We need the tray of a drone's battery drawer. Datum: outer face of the door end, centreline, underside, in mm.

- Packs: two side by side, each 206 x 91 x 61 and 2.5 kg, from x = 54.5 to 260.5, centred at y = ±46, on 1.5 mm mats. A 20 mm wide strap goes lengthwise round each and under the floor.
- Guides: the tray's sides run in two channels, 198 apart and 17 high inside. Their lips leave 187 between them. A skid carries the middle.
- Door and handle: M4 at y = ±48, z = 20.5.
- Far end, outer face at x = 288: connector with M3 at y = ±25 and a 40 x 12 nose through the wall, and fuse with M3 at y = 45 and 81, all at z = 13.

A hard landing presses the packs down with 900 N. Damp air. 100 a year.

The tray is a shallow box with accurate holes in both ends, which laser cutting and four folds give without tooling. I choose 1 mm 5052-H32, as it bends to a 1 mm inside radius without cracking, and leave it bare, as it stands damp air.

The floor rests on channels and skid, so thin sheet can take the 900 N. Six windows save mass, four of them under the packs. Slots of 24 x 3 mm at each pack's ends let the straps pass beneath.

The sides are 16.5 mm high and 197 mm apart outside, which leaves 0.5 mm of play in the channels. Their upper corners are cut back by 4 mm to lead in. The end walls rise to 28 mm for connector and door. They are 180 mm wide, so they pass between the channel lips.

All four walls stop short of the corners, so there is nothing to weld and each fold is free of the next. The connector's nose has 0.3 mm of play all round.

The model, in FreeCAD:

```python
"""Battery tray. x = 0 is the middle of its length, 144 from the outer face of the door end, and z = 0 is its underside.
The constants give x and z places from the drone's centre, which lies 157.5 in from that face and 93.5 over the underside."""

import math

import FreeCAD as App
import Part
from FreeCAD import Vector

PLATE_T = 2
GUIDE_SIZE = 40
DECK_Z = GUIDE_SIZE / 2 + PLATE_T
PACK_X, PACK_Y, PACK_H, PACK_GAP, SWELL = 206, 91, 61, 1, 6  # a pouch may swell by a tenth
GUARD_T = 2
MAT_T = 1.5
TRAY_T = 1
TRAY_BEND = 1
PACK_Z = -DECK_Z - GUARD_T - SWELL - PACK_H
TRAY_Z = PACK_Z - MAT_T - TRAY_T
PORCH_BACK = -151
JAMB_T = 4.5
DOOR_GAP = 2
JAMB_X = PORCH_BACK - JAMB_T
DOOR_X = JAMB_X - DOOR_GAP
HANDLE_SCREWS = 96
HANDLE_Z = -73
TRAY_X, TRAY_Y, TRAY_SIDE_H, TRAY_SIDE_L, TRAY_END_H, TRAY_END_L, TRAY_LEAD_IN = 288, 197, 16.5, 274, 28, 180, 4
TRAY_AT = DOOR_X + TRAY_X / 2
BELT_W = 20
BELT_SLOT = 3
JACK_Z = -80.5
JACK_SCREWS = 50
NOSE_Y = 40
NOSE_H = 12
NOSE_PLAY = 0.3
FUSE_Y = 63
UNIT_SCREWS = 36
M3_CLEAR = 3.4
M4_CLEAR = 4.5
END_SCREWS = [(y + s * span / 2, JACK_Z) for y, span in ((0, JACK_SCREWS), (FUSE_Y, UNIT_SCREWS)) for s in (1, -1)]  # y, z: for the battery plug, then the fuse
HANDLE_HOLES = [(s * HANDLE_SCREWS / 2, HANDLE_Z) for s in (1, -1)]
PACKS = [(0, s * (PACK_Y + PACK_GAP) / 2) for s in (1, -1)]
TRAY_WINDOWS = ((49, 90, 72), (-49, 90, 72), (-131, 36, 76))  # x, length, width

outer = TRAY_BEND + TRAY_T


def window(x, y, length, width):
    box = Part.makeBox(length, width, TRAY_T, Vector(x - length / 2, y - width / 2, 0))
    corners = [e for e in box.Edges if abs(e.CenterOfMass.z - TRAY_T / 2) < 0.01]
    return box.makeFillet(6, corners)


def belt_slot(x, y):
    r = BELT_SLOT / 2
    h = (BELT_W + 4) / 2
    a, b = Vector(x + r, y - h + r, 0), Vector(x + r, y + h - r, 0)
    c, d = Vector(x - r, y + h - r, 0), Vector(x - r, y - h + r, 0)
    wire = Part.Wire([
        Part.LineSegment(a, b).toShape(),
        Part.Arc(b, Vector(x, y + h, 0), c).toShape(),
        Part.LineSegment(c, d).toShape(),
        Part.Arc(d, Vector(x, y - h, 0), a).toShape(),
    ])
    return Part.Face(wire).extrude(Vector(0, 0, TRAY_T))


def flange(span, height, length):
    """A bend and its wall on the +x side, with the wall's top corners cut off."""
    x, y = span / 2, -length / 2
    bend_x = x - outer
    k = math.sqrt(0.5)
    p = [
        Vector(bend_x, y, 0),
        Vector(x, y, outer),
        Vector(x, y, height),
        Vector(x - TRAY_T, y, height),
        Vector(x - TRAY_T, y, outer),
        Vector(bend_x, y, TRAY_T),
    ]
    wire = Part.Wire([
        Part.Arc(p[0], Vector(bend_x + outer * k, y, outer - outer * k), p[1]).toShape(),
        Part.LineSegment(p[1], p[2]).toShape(),
        Part.LineSegment(p[2], p[3]).toShape(),
        Part.LineSegment(p[3], p[4]).toShape(),
        Part.Arc(p[4], Vector(bend_x + TRAY_BEND * k, y, outer - TRAY_BEND * k), p[5]).toShape(),
        Part.LineSegment(p[5], p[0]).toShape(),
    ])
    wall = Part.Face(wire).extrude(Vector(0, length, 0))
    corners = [e for e in wall.Edges if abs(e.CenterOfMass.z - height) < 0.01 and e.Length < 2 * TRAY_T]
    return wall.makeChamfer(TRAY_LEAD_IN, corners)


floor_x, floor_y = TRAY_X - 2 * outer, TRAY_Y - 2 * outer
tray = Part.makeBox(floor_x, floor_y, TRAY_T, Vector(-floor_x / 2, -floor_y / 2, 0))
openings = []
for _, y in PACKS:
    for x, length, width in TRAY_WINDOWS:
        openings.append(window(x - TRAY_AT, y, length, width))
    for s in (1, -1):
        openings.append(belt_slot(s * (PACK_X + BELT_SLOT) / 2 - TRAY_AT, y))
tray = tray.cut(openings)

end = flange(TRAY_X, TRAY_END_H, TRAY_END_L)
side = flange(TRAY_Y, TRAY_SIDE_H, TRAY_SIDE_L)
walls = [wall.rotated(Vector(0, 0, 0), Vector(0, 0, 1), angle) for wall, angle in ((end, 0), (end, 180), (side, 90), (side, 270))]
tray = tray.multiFuse(walls).removeSplitter()

holes = [Part.makeCylinder(M3_CLEAR / 2, TRAY_X / 2, Vector(0, y, z - TRAY_Z), Vector(1, 0, 0)) for y, z in END_SCREWS]
nose_y, nose_h = NOSE_Y + 2 * NOSE_PLAY, NOSE_H + 2 * NOSE_PLAY
holes.append(Part.makeBox(TRAY_X / 2, nose_y, nose_h, Vector(0, -nose_y / 2, JACK_Z - TRAY_Z - nose_h / 2)))
holes += [Part.makeCylinder(M4_CLEAR / 2, TRAY_X / 2, Vector(0, y, z - TRAY_Z), Vector(-1, 0, 0)) for y, z in HANDLE_HOLES]

result = tray.cut(holes)
Part.show(result)
```
